To dress the stones, half of a mill's case is drawn 475 mm back along two timber sills. It needs a runner under each side. Measure from the upright M12 rod that clamps that half and ends in the runner.

- The half weighs 60 kg. Its centre of gravity is 15 mm behind the rod and 283 mm above the track.
- Its bottom rail reaches from 61 mm ahead to 37 mm behind, level with the sill's top, with a pilot for a 6 mm wood screw 36 mm ahead.
- The fixed half starts 61 mm ahead, also level with the sill's top. The runner may pass under it but must not rub.
- Track: 41 mm wide, 12 mm deep. The fixed half's own upright M12 rod stands in it, 122 mm ahead.
- Pulled at the top, 590 mm up, the half must slide before it tips. It is pushed home no higher than 272 mm. Friction 0.4.
- 300 a year.

Tipping sets the length. Sliding takes 60 x 9.81 x 0.4 = 235 N. Pulled at 590 mm, that needs 236 mm of foot behind the centre of gravity; pushed at 272 mm, it needs 109 mm ahead. The skid runs from 110 mm ahead of the rod to 290 mm behind, which gives 123 and 273 mm inside its bevelled ends.

It is 40 x 12 mm mild steel flat, sawn, drilled and blackened. At the point of tipping each heel carries 295 N on a 251 mm overhang: 77 MPa. The 12 mm also gives the rod a full diameter of thread.

The toe passes under the fixed half, so its last 52 mm is milled down by 2 mm. A countersunk screw from below keeps the skid from turning on the rod. Both lower end edges are bevelled 2 mm so that they don't dig into the track.

The model, in CadQuery:

```python
"""Skid. It keeps the bed half upright when that is drawn back; its ends are bevelled so that they don't dig in."""

import cadquery as cq

BEVEL = 2
SKID_W, SKID_T, SKID_TOE, SKID_HEEL, SKID_SCREW = 40, 12, -110, 290, -36  # the bed half's feet, from its rods
TOE_L, TOE_DROP = 52, 2  # the toe is stepped down, so that it passes freely under the fixed half

skid = (
    cq.Workplane("XY", origin=(0, SKID_TOE, 0))
    .box(SKID_W, SKID_HEEL - SKID_TOE, SKID_T, centered=(True, False, False))
    .faces("<Z").edges("|X").chamfer(BEVEL)
    .faces(">Z").workplane(origin=(0, 0, SKID_T)).hole(12)  # tapped M12 right through
    .faces("<Z").workplane(origin=(0, SKID_SCREW, 0)).cskHole(6.6, 13, 90)
)

toe_step = (
    cq.Workplane("XY", origin=(0, SKID_TOE, SKID_T - TOE_DROP))
    .box(SKID_W, TOE_L, TOE_DROP, centered=(True, False, False))
)

result = skid.cut(toe_step)
```
